Please design the piece that a fitter turns to change the length of a tailgate link. Two 5/8-11 rods enter it on one axis from opposite ends, one right-hand and one left-hand, each with a 1.6 mm chamfer at its tip. Measured from the piece's middle, each tip moves between 4 and 35 mm in service. The fitter must be able to see both tips, and each rod should keep at least 23 mm of thread engaged.

A hexagon nut, 23.8 mm across flats, locks against the end on the right-hand side. Turning is by a 1 inch (25.4 mm) open spanner, and the piece itself must turn inside a 50 mm diameter space. The rods pull with 15.6 kN, and nothing may break below 56 kN. Expect mud, spray and vibration. Volume is 5,000 a year.

The tips have to stay in sight, so this is an open frame: two tapped bosses joined by two rails. Drop forging in C45 makes it in one piece without welds in the load path, and 5,000 a year pays for the dies.

The window is 78 mm long, so each boss starts 39 mm from the middle, 4 mm beyond the tips' outermost position. Bosses 25 mm long keep at least 23 mm engaged. The window is 22.5 mm wide, which leaves 3.3 mm beside each rod.

The rails are 7.5 × 18 mm at the parting, about 114 mm² each after draft. At 56 kN that is 246 MPa in direct tension, well under C45's 580 MPa or so. The frame sweeps about 39 mm.

The bosses are hexagons 24.8 mm across flats, used as forged. Their corners lie on the parting, so the sloping flats release from the die. Both ends are faced, which gives the nut a square seat.

The part in FreeCAD (millimetres):

```python
"""Body. Faced at both ends and tapped."""

import FreeCAD as App
import Part
from FreeCAD import Vector
from math import cos, radians, sin, tan

ROD_D = 15.875
MOUTH_D = 16.5
DRAFT, DRAFT_IN, EDGE_R, BLEND_R, END_STOCK = 5, 7, 2, 3, 1.5  # the forging's drafts (degrees), radii and end stock
BODY_L, BOSS_AF = 128, 24.8  # as forged +0.6/-0.3, for a 1 inch spanner
FRAME_L, FRAME_W, FRAME_H, FRAME_R = 96, 37.5, 18, 15
RAIL_W, RAIL_R, WINDOW_L = 7.5, 2, 78
PANEL_L, PANEL_W, PANEL_DEPTH, PANEL_R, PANEL_DRAFT, PANEL_X = 14, 7.5, 0.8, 1, 10, 52.5


def off_parting(edge):
    return edge.CenterOfMass.z > 0.1


def rounded_rectangle(length, width, radius, z=0):
    x, y = length / 2 - radius, width / 2 - radius
    arcs = [
        Part.makeCircle(radius, Vector(cx, cy, z), Vector(0, 0, 1), angle, angle + 90)
        for cx, cy, angle in ((x, y, 0), (-x, y, 90), (-x, -y, 180), (x, -y, 270))
    ]
    edges = []
    for arc, following in zip(arcs, arcs[1:] + arcs[:1]):
        edges += [arc, Part.makeLine(arc.Vertexes[-1].Point, following.Vertexes[0].Point)]
    return Part.Wire(edges)


def drafted_block(length, width, radius, height, draft):
    """A rounded rectangle raised from Z = 0, narrowing upwards if the draft is positive."""
    inset = height * tan(radians(draft))
    bottom = rounded_rectangle(length, width, radius)
    top = rounded_rectangle(length - 2 * inset, width - 2 * inset, radius - inset, height)
    return Part.makeLoft([bottom, top], True, True)


def half_boss(section, start, end, radius):
    """The upper half of a forged boss along X: both ends lean back from the parting, and its edges are rounded."""
    height = BOSS_AF  # clear of the top
    profile = [
        (start, 0),
        (end, 0),
        (end - height * tan(radians(DRAFT)), height),
        (start + height * tan(radians(DRAFT_IN)), height),
    ]
    points = [Vector(x, -BOSS_AF, z) for x, z in profile]
    side = Part.Face(Part.makePolygon(points + points[:1])).extrude(Vector(0, 2 * BOSS_AF, 0))
    boss = section.extrude(Vector(end, 0, 0)).common(side)
    return boss.makeFillet(radius, [edge for edge in boss.Edges if off_parting(edge)])


def body_forging():
    """A frame of two rails between two hexagon bosses, each with a sunk panel."""
    corner_r = BOSS_AF / cos(radians(30)) / 2
    corners = [Vector(0, corner_r * cos(radians(a)), corner_r * sin(radians(a))) for a in range(0, 360, 60)]
    hexagon = Part.Face(Part.makePolygon(corners + corners[:1]))
    window = drafted_block(FRAME_L - 2 * RAIL_W, FRAME_W - 2 * RAIL_W, FRAME_R - RAIL_W, FRAME_H, -DRAFT_IN)
    frame = drafted_block(FRAME_L, FRAME_W, FRAME_R, FRAME_H / 2, DRAFT).cut(window)
    top_edges = [edge for edge in frame.Edges if abs(edge.CenterOfMass.z - FRAME_H / 2) < 1e-3]
    frame = frame.makeFillet(RAIL_R, top_edges)
    boss = half_boss(hexagon, WINDOW_L / 2, BODY_L / 2 + END_STOCK, EDGE_R)

    def in_the_joint(edge):
        """Whether an edge runs where the boss meets the frame, above the parting."""
        if not off_parting(edge):
            return False
        middle = Part.Vertex(edge.valueAt(edge.getParameterByLength(edge.Length / 2)))
        return all(middle.distToShape(part)[0] < 1e-3 for part in (frame, boss))

    panel = drafted_block(PANEL_L, PANEL_W, PANEL_R, 2 * PANEL_DEPTH, -PANEL_DRAFT)
    panel.translate(Vector(PANEL_X, 0, BOSS_AF / 2 - PANEL_DEPTH))
    right_half = Part.makeBox(BODY_L, 2 * FRAME_W, 2 * FRAME_W, Vector(0, -FRAME_W, -FRAME_W))

    forging = frame.fuse(boss).removeSplitter()
    forging = forging.makeFillet(BLEND_R, [edge for edge in forging.Edges if in_the_joint(edge)])
    forging = forging.cut(panel).common(right_half)
    forging = forging.fuse(forging.mirror(Vector(0, 0, 0), Vector(1, 0, 0))).removeSplitter()
    # the underside is like the top
    return forging.fuse(forging.mirror(Vector(0, 0, 0), Vector(0, 0, 1))).removeSplitter()


body = body_forging().common(
    Part.makeBox(BODY_L, 2 * FRAME_W, 2 * FRAME_W, Vector(-BODY_L / 2, -FRAME_W, -FRAME_W))
)
for end in (1, -1):  # right-hand at +X, left-hand at -X
    mouth, inward = Vector(end * BODY_L / 2, 0, 0), Vector(-end, 0, 0)
    bore = Part.makeCylinder(ROD_D / 2, BODY_L / 2, mouth, inward)
    countersink = Part.makeCone(MOUTH_D / 2, 0, MOUTH_D / 2, mouth, inward)  # 90 degrees
    body = body.cut(bore).cut(countersink)

result = body
Part.show(result)
```
